To hold a tilting microphone head at any angle, a ring on each side of it rubs against a painted steel yoke arm, 20 mm wide with a 6.3 mm pivot hole. The ring is fixed to a flat pad 19 mm across, centred on a pilot 7.4 mm in diameter and 0.6 mm high, and fills the 1.5 mm between pad and arm; a 3 mm stop pin passes through it 6.5 mm from the axis, into a slot in the arm that is 3.5 mm wide and runs 131° about the axis between its end centres. Pressed with 260 N it should give at least 0.2 N m of drag without sticking, and the head is lowered between the arms with the rings already on; 6,000 a year.

Drag grows with radius, so the ring is as wide as the arm: 20 mm. Its rubbing face runs from 3.8 to 9.5 mm radius, a mean of about 6.6 mm. With friction of 0.15 it gives 0.15 x 260 x 6.6 = 257 N mm, or 0.26 N m, at a pressure of about 1.5 MPa beside the arm's slot.

I use phenolic laminate, which runs dry against the painted arm and doesn't creep like a soft plastic. It is cut from 1.5 mm sheet, drilled and chamfered: the layers then lie flat in the ring, where a slice of rod would have them on edge and could split beside the pin's hole.

The 7.6 mm bore fits the pilot with 0.2 mm of play. The pin's hole is 3.3 mm, which leaves about 1 mm of material to the bore. A 0.5 mm chamfer on the outer edge leads the ring past the arms as the head comes down.

CAD program (CadQuery, mm):

```python
"""Friction washer."""

import cadquery as cq

PIN_D = 3
PIN_RADIUS = 6.5
PIVOT_PLAY = 0.3
DISC_D = 20
DISC_T = 1.5
DISC_BORE, DISC_LEAD = 7.6, 0.5

result = (
    cq.Workplane("XY")
    .circle(DISC_D / 2)
    .extrude(DISC_T)
    .faces(">Z")
    .edges()
    .chamfer(DISC_LEAD)
    .faces(">Z")
    .workplane(origin=(0, 0, 0))
    .hole(DISC_BORE)
    .pushPoints([(0, PIN_RADIUS)])
    .hole(PIN_D + PIVOT_PLAY)
)
```
